- Holds a 6204 bearing endwise in its housing, close beside a fixed rack.
- Datum: the housing's end face, on the shaft axis.
- Housing: 72 mm across, with four M4 threads, 10 mm deep, on a 60 mm circle.
- Bearing: outer ring 47 mm across with 1 mm corners, about 38 mm inside, standing 2.2 mm proud of the datum. Only this ring may be touched.
- A pinion hub of 28 mm turns in the middle. Its teeth, 48 mm across, start 6.2 mm from the datum.
- The rack's face is also 6.2 mm from the datum and passes across the lower part of the housing as the carriage travels.
- Load: 312 N along the shaft, reversing, and 780 N in an emergency stop.
- Vibration, grease and dust.
- 200 needed each year.

There are 6.2 mm between housing and rack, and the bearing takes 2.2 of them. With 2 mm of clearance to the rack, a flat disc on top of the bearing could be only 2 mm thick, too thin to sink an M4 head. So the disc is recessed to go over the ring.

The recess is 47.3 mm across and 2 mm deep. It meets the ring while 0.2 mm is still open at the housing, so the screws always clamp the bearing. The 41 mm bore leaves a land that bears on the outer ring alone and clears the hub.

At 4 mm thick, the outer face ends 4.2 mm from the housing, 2 mm short of rack and teeth. At the bottom, a cap head would strike the rack, so the four M4 holes are countersunk and the heads lie flush.

The shape is round and thin. It is turned from 6061-T6 bar, with face, recess and bore in one chucking, then parted off, drilled and countersunk in a jig, and black anodised.

CAD program (build123d, mm):

```python
"""Bearing retainer. z = 0 is the face toward the housing, 0.2 off the datum when the bearing is clamped; +z points to the rack. The recess goes over the bearing and clamps its outer ring; the screws are sunk, to pass the rack."""

import math
from build123d import *

CLEARANCE = {4: 4.5, 5: 5.5, 6: 6.6, 8: 9.0}
LEAD_IN = 0.5
RETAINER_DIAMETER, RETAINER_BORE, RETAINER_THICK = 72, 41, 4
RECESS_DIAMETER = 47.3
RECESS_DEPTH = 2
RETAINER_SCREWS = 4
RETAINER_CIRCLE = 60
RETAINER_THREAD = 4
SUNK_HEAD = 8.96


def ring(count, diameter, start):
    """Evenly spaced points on a circle, the first at the angle start."""
    turns = [math.radians(start + 360 * k / count) for k in range(count)]
    return [(diameter / 2 * math.cos(a), diameter / 2 * math.sin(a)) for a in turns]


RETAINER_POINTS = ring(RETAINER_SCREWS, RETAINER_CIRCLE, 0)

bore, rim, recess = RETAINER_BORE / 2, RETAINER_DIAMETER / 2, RECESS_DIAMETER / 2
with BuildPart() as retainer:
    with BuildSketch(Plane.XZ) as profile:
        Polygon((recess, 0), (rim, 0), (rim, RETAINER_THICK), (bore, RETAINER_THICK), (bore, RECESS_DEPTH), (recess, RECESS_DEPTH), align=None)
        chamfer(profile.vertices().filter_by(lambda v: v.X > rim - 1 or v.Y < 1), LEAD_IN)
    revolve(axis=Axis.Z)
    with Locations(*[(u, v, RETAINER_THICK) for u, v in RETAINER_POINTS]):
        CounterSinkHole(CLEARANCE[RETAINER_THREAD] / 2, SUNK_HEAD / 2, RETAINER_THICK, 90)

result = retainer.part
```
